Spray nozzles on a drone hang below the motors, clear of the arms. This part carries one nozzle from a socket under the motor. Datum: the socket's lower end, on its vertical axis.

- Socket: bore 20.2 mm, 45 mm deep, with a cross hole for a 3 x 24 mm spring pin 20 mm up.
- Nozzle: its clamp fits a level 20 mm round bar and is 26 mm wide. The bar's axis lies 76 mm below the datum. The clamp's middle is 74 mm out from the socket's axis on two of the four, 82 mm on the others.
- Direction, seen against the pin: straight along it on two, turned 120 degrees one way on the third and the other way on the fourth.
- Crop or hands may push the nozzle with 50 N from any side, down to its tip, 127 mm below the bar's axis.
- Liquid runs in a separate hose.
- 1,600 a year; the depot wants one spare that fits everywhere.

One spare for all four places decides the shape. The tube has three cross holes at the same height, 120 degrees apart in direction, and the pin uses the one that suits the place. The level leg runs to 102 mm, so the clamp fits at 74 or 82 mm.

It is stock 6061 tube, 20 x 1.2 mm, with a single bend, which needs no welding. The bend's radius is 40 mm, twice the diameter. It ends 40 mm out, and the clamp begins at 61 mm, so it always sits on straight tube. The outside of the bend stretches by 10 / 40 = 25%, and tube in the usual T6 temper breaks at about 12%. The softer T4 breaks at about 22%, so it too may crack. The bend as drawn is too tight, and its radius must grow to 55 mm: 10 / 55 = 18%. It then ends 55 mm out, still short of the clamp. The tube is bought in T4, bent over a mandrel and only then aged to T6.

A 50 N push at the nozzle's tip bends the tube at the socket's mouth with 50 x (0.076 + 0.127) = 10 N m, or 32 MPa. A sideways push also twists it: 50 x 0.082 = 4.1 N m, about 205 N at each end of the pin and 57 MPa on the edge of the hole. The holes are 3.1 mm, so the pin grips in the socket and slips through the tube.

The part in build123d (millimetres):

```python
"""Drop tube."""

from math import acos, tan
from build123d import *

X = Vector(1, 0, 0)
Z = Vector(0, 0, 1)
LEG_D = 20
LEG_WALL = 1.2
CROSS_PIN, CROSS_PIN_AT = (3, 24), 20           # ISO 8752: diameter and length; its height above the socket's lower end
DROP_GRIP = 45
DROP_FALL, DROP_R, DROP_REACH = 76, 40, 102     # the level leg's depth below the socket's lower end, the bend's radius, and the leg's reach from the socket's axis
NOZZLES = [(0, "side", 0, 74), (1, "rear", 120, 82), (2, "rear", -120, 82), (3, "side", 0, 74)]  # arm, socket, the tube's turn from the arm, place on the tube


def bore(at, way, d, depth):
    """Sinks a hole in the part that is being built."""
    add(Solid.make_cylinder(d / 2, depth, Plane(at, z_dir=way)), mode=Mode.SUBTRACT)


def bent(corners, radii):
    """The middle line of a tube through these corners."""
    edges, last = [], corners[0]
    for before, corner, after, r in zip(corners, corners[1:], corners[2:], radii):
        a, b = (corner - before).normalized(), (after - corner).normalized()
        lead = r * tan(acos(a.dot(b)) / 2)
        edges += [Edge.make_line(last, corner - a * lead), Edge.make_tangent_arc(corner - a * lead, a, corner + b * lead)]
        last = corner + b * lead
    return Wire(edges + [Edge.make_line(last, corners[-1])])


def tube_along(path, d, wall):
    with BuildPart() as tube:
        with BuildSketch(Plane(path @ 0, z_dir=path % 0)):
            Circle(d / 2)
            Circle(d / 2 - wall, mode=Mode.SUBTRACT)
        sweep(path=path)
    return tube.part


PIN_CLEAR = CROSS_PIN[0] + 0.1
DROP_CORNERS = [Z * DROP_GRIP, -Z * DROP_FALL, Vector(DROP_REACH, 0, -DROP_FALL)]
DROP_HOLES = [(Z * CROSS_PIN_AT - way * LEG_D / 2, way) for way in (X.rotate(Axis.Z, -turn) for _, _, turn, _ in NOZZLES[:3])]  # one for each way that the tube is turned

with BuildPart() as tube:
    add(tube_along(bent(DROP_CORNERS, (DROP_R,)), LEG_D, LEG_WALL))
    for at, way in DROP_HOLES:
        bore(at - way, way, PIN_CLEAR, LEG_D + 2)

result = tube.part
```
